- Keeps abrasive dust from being drawn under a grinder's saddle as it runs back over ways that lay bare, up to 75 mm of them.
- Datum: the dovetail's centreline at the level of the flat ways.
- Ways: flats on both sides, out to -84 and 74 mm, and between them a 60 degree dovetail, 18 mm high and 108 mm wide on top. Its flanks would meet the top 110 mm apart, but an upright land 1.5 mm high takes off the sharp edges. An open channel, 50 mm wide and 27 mm deep, runs along the middle of the top.
- Seat: a rebate in the saddle's rear end, 8 mm deep, 26 mm high and from -82 to 75 mm across, with a 5 mm round in its corner at -82. It has M4 threads at -68 and 65, 13 mm up.
- A 1.5 mm steel plate backs the wiper, and 3.1 mm screw heads stand on that. All must stay inside the rebate, since a rubber flap closes it.
- Motion: 155 mm by hand, slowly; only the front 75 mm of it is on the ways, which are oiled iron.
- 300 machines a year, one each.

The wiper has to touch flats, flanks and top at once and give way to small errors. Felt does that, and it holds oil, so it leaves a film where it sweeps. It is cut by laser from 3 mm sheet, which needs no tool.

The outline follows the ways but is 0.3 mm tight on their faces, so the edge is lightly squeezed wherever it sweeps.

Thickness is set by the rebate: 3 of felt, 1.5 of plate and 3.1 of screw head make 7.6 mm, inside the 8 available.

The felt runs from -85 to 75 mm, 1 mm past the flats on both sides. It ends 0.5 mm under the roof. One piece bridges the dovetail, with about 8 mm of felt above it, so there is no joint for dust to pass. The channel under it stays open: what falls in lies 9 mm below the flats that the saddle slides on, but fine dust can drift through to the saddle's feed screw. Two 4.5 mm holes take the screws.

A felt that keeps clear of the rebate's rounded corner ends at -77 mm. It misses the outer 7 mm of one flat, and dust there is drawn under the saddle. So the saddle's designer is asked to run the rebate out through the saddle's side, at -85.5 mm, which takes the corner away, and the plate's designer to bring the plate out to -85 mm behind the felt. The felt must not be cut before the rebate is changed, since it doesn't fit one that ends at -82 mm.

CAD program (CadQuery, mm):

```python
"""Way wiper. Oiled felt that sweeps the bared ways ahead of the saddle.

x runs across the ways and y up from the flats; the dovetail's centreline is at x = -16. The face at z = 0 lies on the saddle.
"""

from math import radians, sin, tan
import cadquery as cq

CLEARANCE = {2.5: 2.9, 3: 3.4, 4: 4.5, 5: 5.5, 6: 6.6, 8: 9, 10: 11, 12: 13}
DOVETAIL_W = 110
DOVETAIL_H = 18
DOVETAIL_ANGLE = 60
CROSS_Y = -16
WIPER_Y = (-101, 59)  # 1 mm past the flats on both sides; the rebate must be open at both ends
WIPER_H = 26
WIPER_T = 3
WIPER_SCREWS = [(-84, 13), (49, 13)]
WIPER_SQUEEZE = 0.3


def flank(height):
    """Half the dovetail's width, at a height above the flat ways."""
    return DOVETAIL_W / 2 - (DOVETAIL_H - height) / tan(radians(DOVETAIL_ANGLE))


def wiper_outline(gap):
    """As (across, up) on the saddle's end; it stands off the ways by gap, or presses on them where gap is negative."""
    side, top = WIPER_Y[0], WIPER_H - 0.5
    low = flank(gap) + gap / sin(radians(DOVETAIL_ANGLE))
    high = flank(DOVETAIL_H + gap) + gap / sin(radians(DOVETAIL_ANGLE))
    return [
        (side, gap),
        (CROSS_Y - low, gap),
        (CROSS_Y - high, DOVETAIL_H + gap),
        (CROSS_Y + high, DOVETAIL_H + gap),
        (CROSS_Y + low, gap),
        (WIPER_Y[1], gap),
        (WIPER_Y[1], top),
        (side, top),
    ]


gap = -WIPER_SQUEEZE
thick = WIPER_T

leaf = (
    cq.Workplane("XY")
    .polyline(wiper_outline(gap))
    .close()
    .extrude(thick)
    # the dovetail's two top corners
    .edges("|Z and >>Y[-2]")
    .fillet(0.5)
    .faces(">Z")
    .workplane(origin=(0, 0, 0))
    .pushPoints(WIPER_SCREWS)
    .hole(CLEARANCE[4])
)

result = leaf
```
